- Job: hold one end of a 50 mm cross pin under the sliding inner tube of a drill boom. Two tilt cylinders push on the pin.
- Datum: the pin's axis, and the boom's middle plane.
- The tube is 250 square. Its underside is 115 above the pin and its flank 125 from the middle plane.
- A plate in the middle plane also holds the pin. A cylinder's ball eye sits 70 from the middle plane, and its spacer ends 0.5 short of the flank's plane.
- Load: 210 kN from that eye, mostly along the boom.
- When the telescope shuts, the 300 mm square outer tube stops with its mouth 80 behind the pin.
- One for each flank, two to a boom, 120 a year.

The pin rests in the middle plate and in this one. With the eye 70 out and this plate's middle 137.5 out, its share is 210 × 70/137.5 = 107 kN.

It is S355 plate, 25 thick, cut to outline, bored to 50, welded flat on the tube's flank and painted. Bearing pressure is 107,000/(50 × 25) = 86 MPa. The eye has a radius of 60, which leaves 70 of width beside the bore: 61 MPa. The plate works hardest where it leaves the tube, because the push along the boom bends it there. The tube's corner is rounded by 20, so the lever is 135, and the plate is 163 wide at that height: 107,000 × 135/(25 × 163²/6) = 130 MPa, against a yield point of 345.

The plate runs 200 up the flank, so long welds take the push as shear and the moment of the pin's drop below the tube.

Its rear edge stands straight, 60 behind the pin, because the outer tube's mouth comes to 80. That leaves 20 when the telescope is shut. The extra length of weld therefore goes forward: the top reaches 145 ahead of the pin, so the front edge slopes.

CAD program (build123d, mm):

```python
"""Inner wing. The pin's axis is z, x runs forward along the boom and y up. z = 0 is a face of the plate, not the boom's middle plane: on the right flank it lies on the tube, on the left it faces outward."""

import math
from collections import namedtuple
from build123d import *

End = namedtuple("End", "kind pin width d neck")
Ram = namedtuple("Ram", "bore rod tube closed stroke base tip valve")
WING_T = 25
TILT_RAM = Ram(120, 60, 140, 1025, 700, End("ball", 50, 35, 120, 95), End("fork", 50, 151, 90, 90), 180)
CUT = Mode.SUBTRACT


def across(axis, start, end):
    """The sketch plane of a feature that runs from start to end along the axis."""
    return {"X": Plane.YZ.offset(start), "Y": Plane.XZ.offset(-end), "Z": Plane.XY.offset(start)}[axis]


def wrap(*circles):
    """The outline that runs anticlockwise round corners (u, v) and circles (u, v, r); a negative radius is a hollow."""
    circles = [(Vector(c[0], c[1]), c[2] if len(c) > 2 else 0) for c in circles]
    runs = []
    for (a, ra), (b, rb) in zip(circles, circles[1:] + circles[:1]):
        out = (b - a).normalized().rotate(Axis.Z, -math.degrees(math.acos((ra - rb) / (b - a).length)))
        runs.append((a + out * ra, b + out * rb))
    with BuildSketch() as sketch:
        with BuildLine():
            for (start, end), (following, _) in zip(runs, runs[1:] + runs[:1]):
                Line(start, end)
                if (following - end).length > 1e-6:
                    TangentArc(end, following, tangent=end - start)
        make_face()
    return sketch.sketch


def slab(sketch, start, end, axis="Z", mode=Mode.ADD, at=((0, 0),)):
    """Extrudes a sketch, or a pattern of it."""
    plane = across(axis, start, end)
    extrude([plane * Pos(*p) * face for p in at for face in sketch.faces()], amount=end - start, dir=plane.z_dir, mode=mode)


def boss(d, start, end, axis="Z", at=((0, 0),), mode=Mode.ADD):
    with BuildSketch() as sketch:
        Circle(d / 2)
    slab(sketch.sketch, start, end, axis, mode, at)


def holes(d, start, end, axis="Z", at=((0, 0),)):
    boss(d, start, end, axis, at, CUT)


with BuildPart() as piece:
    slab(wrap((0, 0, 60), (110, 280, 35), (-25, 280, 35)), 0, WING_T)
    holes(TILT_RAM.base.pin, 0, WING_T)

result = piece.part
```
